This piece carries a robot's last axis and swings ±125° about the wrist.
- Datum: wrist centre; bend axis along y, tool along x.
- Bend reducer on y −92: spigot Ø156, flange Ø190, twelve M6 on Ø172.
- Opposite support: bearing 6812 (60 x 78 x 10), y 48 to 58, with a 65 x 75 x 5 seal inside it.
- Gear train in grease, y 66 to 78: an idler of Ø69 on a Ø10 pin at x 49.5, and a shaft at x 99 in two 6202 bearings, y 30 to 58.
- Gear cover on y 85.
- Twist reducer on x 125: spigot Ø96, eight M6 at radius 68. Its mitre gears meet at x 99.
- The wrist body turns between the arms, 85 from the axis at y −52 to −30. Behind the axis, with the swing at zero, its gear box fills z ±48 back to x −58 and narrows to ±38 at x −72; its neck runs on back at z ±40. The fork must clear both at ±125°.
- Peak torque 800 N m about y, and 930 from the motor's brake; 50 kg tool. Every kilogram here loads the whole arm.
- Yearly number: 200.

Low mass at the end of the arm decides the material: A356, sand-cast with a core in each eye. At this volume a die-casting tool would not pay.

- A ring 20 thick takes the bend reducer, with M6 threads through its full depth.
- The other arm is 43 thick, because it holds the 6812, its seal and the gear train side by side.
- A bridge from x 88 to 125 joins the two. It starts 3 mm outside the wrist body's 85 radius.
- Warm aluminium loosens its grip on steel rings. Four screwed washers therefore clamp the 6812's outer ring, and a fifth keeps the 6202 pair in.
- The idler's pin hole, the 6202 bore and the front spigot are placed within 0.06, since they set how the gears mesh.
- M10 x 1 grease ports open into the gear room and the twist drive, and drilled marks show the zero of bend and twist.

The model, in CadQuery:

```python
"""Bend fork."""

import math
import cadquery as cq


def polar(radius, angles, centre=(0, 0)):
    return [(centre[0] + radius * math.cos(math.radians(a)), centre[1] + radius * math.sin(math.radians(a))) for a in angles]


def circle_of(count, radius, first=0, centre=(0, 0)):
    return polar(radius, [first + 360 * k / count for k in range(count)], centre)


LEAD_IN = 0.5
EDGE_BREAK = 0.5
PRESS = 0.02
SLIDE = 0.01  # a bearing ring that is pushed home by hand, or floats
PITCH = {3: 0.5, 4: 0.7, 5: 0.8, 6: 1, 8: 1.25, 10: 1.5, 12: 1.75, 16: 2, 20: 2.5}
END_PLAY = 0.1  # of the 6202 pair in its bore; the 6812's washers have their seats this far under its face
PORT = 10
PORT_PITCH = 1
PORT_THREAD = 11
BEND_CASE_BOLTS = circle_of(12, 86, 15)
SIDE_SHOULDER = 30  # the bore under the 6202 pair; the small mitre gear, 29.1 across, goes in through it
GEAR_MODULE, SIDE_TEETH, IDLER_TEETH = 1.5, 22, 44
IDLER_X = GEAR_MODULE * (SIDE_TEETH + IDLER_TEETH) / 2
SIDE_X = 2 * IDLER_X
FORK_FRONT, FORK_RING, FORK_ARM, FORK_FLOOR, BEND_CASE_D, TWIST_SPIGOT = 125, (95, -92, -72), (42, 85), 60, 156, 96
FORK_ARM_OUTLINE = [(-53, -46), (20, -58), (FORK_FRONT - 2, -58), (FORK_FRONT - 2, 58), (20, 58), (-53, 46)]
BRIDGE = [(88, -50), (106, -76), (FORK_FRONT, -76), (FORK_FRONT, 76), (106, 76), (88, 50)]
BRIDGE_FRONT = [(-86, -56), (-32, -75), (32, -75), (62, -50), (62, 50), (32, 75), (-32, 75), (-86, 56)]
SIDE_COVER_BOLTS = [(x, s * z) for x, z in ((-41, 35), (40, 49), (108, 47)) for s in (1, -1)]
TWIST_CASE_BOLTS = polar(68, (69, 83, 97, 111, -69, -83, -97, -111))
FORK_KEEPER, FORK_KEEPER_SEAT = (SIDE_X - 23, 0), FORK_FLOOR - 2
TRUNNION_BEARING = (48, 58)
KEEPER_POCKETS = polar(44.5, (45, 152, -45, -152))
KEEPER_POCKET_DEPTH = FORK_ARM[1] - TRUNNION_BEARING[1] + END_PLAY
TWIST_INLET = [(108, 0)]


def tap_drill(d):
    return round(d - PITCH[d] + 0.01, 1)


def seat(level, *steps, out=1):
    """The (radius, level) outline of a stepped bore, each step with its lead-in; steps: (diameter, level of its floor)."""
    line, top = [(0, level)], level
    for d, floor in steps:
        line += [(d / 2 + LEAD_IN, top), (d / 2, top - out * LEAD_IN), (d / 2, floor)]
        top = floor
    return [*line, (0, top)]


def drill(body, side, level, places, *steps):
    """Cuts round holes into the face that looks toward a side; steps: (diameter, depth)."""
    name = {"X": "YZ", "Y": "XZ", "Z": "XY"}[side[1]]
    normal = -1 if side[1] == "Y" else 1
    out = normal * (-1 if side[0] == "-" else 1)
    for d, depth in steps:
        cutter = (
            cq.Workplane(name)
            .workplane(offset=normal * level + out)
            .pushPoints(places)
            .circle(d / 2)
            .extrude(-out * (depth + 1))
        )
        body = body.cut(cutter)
    return body


def tap(body, side, level, places, d, depth):
    """A tapped hole is drilled two pitches deeper."""
    return drill(body, side, level, places, (d, depth), (tap_drill(d), depth + 2 * PITCH[d]))


def port(body, side, level, places, depth):
    return drill(body, side, level, places, (PORT, PORT_THREAD), (PORT - PORT_PITCH, depth))


# bridge
front = (
    cq.Workplane("YZ", origin=(80, 0, 0))
    .polyline(BRIDGE_FRONT).close()
    .extrude(FORK_FRONT - 80)
    .edges("|X and <Y").fillet(6)
    .edges("|X and (>Z or <Z)").fillet(30)
)
bridge = (
    cq.Workplane("XZ", origin=(0, 70, 0))
    .polyline(BRIDGE).close()
    .extrude(160)
    .edges("|Y and <X").fillet(8)
    .intersect(front)
)

# ring, with its nose under the bridge
ring_height = FORK_RING[2] - FORK_RING[1]
nose = (
    cq.Workplane("XZ", origin=(0, FORK_RING[2], 0))
    .polyline([(30, -90), (FORK_FRONT - 3, -58), (FORK_FRONT - 3, 58), (30, 90)]).close()
    .extrude(ring_height)
    .edges("|Y and >X").fillet(6)
    .faces("<Y").edges(">X").chamfer(EDGE_BREAK)  # a chamfer runs on through tangent edges
)
ring = (
    cq.Workplane("XZ", origin=(0, FORK_RING[2], 0))
    .circle(FORK_RING[0])
    .extrude(ring_height)
    .faces("<Y").edges().chamfer(EDGE_BREAK)
    .union(nose)
)

# the casting fillet round the foot of the bridge
body = (
    bridge.union(ring)
    .edges(cq.selectors.BoxSelector((80, -87, -80), (122.4, -71, 80)))
    .edges("not |Y")
    .fillet(2)
    .faces(">X").edges().chamfer(EDGE_BREAK)
)

# arm
arm = (
    cq.Workplane("XZ", origin=(0, FORK_ARM[1], 0))
    .polyline(FORK_ARM_OUTLINE).close()
    .extrude(FORK_ARM[1] - FORK_ARM[0])
    .edges("|Y").edges(">>X[1]").fillet(80)
    .edges("|Y and <X").fillet(14)
    .edges("|Y and >X").fillet(8)
    .faces("<Y").edges().fillet(4)
    .faces(">Y").edges().chamfer(EDGE_BREAK)
)
boss = (
    cq.Workplane("XY")
    .box(26, FORK_ARM[0] + 5 + 27, 56)
    .translate((87, (FORK_ARM[0] + 5 - 27) / 2, 0))
    .edges("|Y").fillet(9)
    .faces("<Y").edges().fillet(4)
)
body = body.union(arm).union(boss)

# seats
for x, line in (
    (0, seat(FORK_RING[1], (BEND_CASE_D, FORK_RING[2] + 1), out=-1)),
    (0, seat(FORK_ARM[1], (82, FORK_FLOOR), (78 - PRESS, TRUNNION_BEARING[0]), (75, FORK_ARM[0] - 1))),
    (IDLER_X, seat(FORK_ARM[1], (75, FORK_FLOOR))),
    (SIDE_X, seat(FORK_ARM[1], (40, FORK_FLOOR), (35 + SLIDE, 30 - END_PLAY), (SIDE_SHOULDER, 6))),
):
    body = body.cut(cq.Workplane("XY", origin=(x, 0, 0)).polyline(line).close().revolve(360, (0, 0), (0, 1)))
twist_seat = seat(FORK_FRONT, (TWIST_SPIGOT, 120.5), (40, 81))
body = body.cut(cq.Workplane("YX").polyline(twist_seat).close().revolve(360, (0, 0), (0, 1)))

# holes
body = tap(body, "-Y", FORK_RING[1], BEND_CASE_BOLTS, 6, ring_height)
body = tap(body, "+Y", FORK_ARM[1], SIDE_COVER_BOLTS, 5, 12)
body = drill(body, "+Y", FORK_FLOOR, [FORK_KEEPER], (16, FORK_FLOOR - FORK_KEEPER_SEAT))
body = tap(body, "+Y", FORK_KEEPER_SEAT, [FORK_KEEPER], 5, 10.5)
body = drill(body, "+Y", FORK_ARM[1], KEEPER_POCKETS, (16, KEEPER_POCKET_DEPTH))
body = tap(body, "+Y", FORK_ARM[1] - KEEPER_POCKET_DEPTH, KEEPER_POCKETS, 5, 10.5)
body = drill(body, "+Y", FORK_FLOOR, [(IDLER_X, 0)], (10, 18))
body = tap(body, "+X", FORK_FRONT, TWIST_CASE_BOLTS, 6, 17)

# plugs
body = port(body, "+Z", 58, [(IDLER_X + 8, 72)], 25)
body = port(body, "-Z", -58, [(IDLER_X + 8, 72)], 25)
body = port(body, "-Y", FORK_RING[1], TWIST_INLET, 74)

# zero marks
for x, y, z in ((0, -78, FORK_RING[0]), (119, 0, 75)):
    mark = (
        cq.Workplane("XZ", origin=(x, y, z))
        .polyline([(0, 1), (1.5, 1), (1.5, -2), (0.1, -2.9), (0, -2.9)]).close()  # it ends in the drill's point
        .revolve(360, (0, 0), (0, 1))
    )
    body = body.cut(mark)

result = body
```
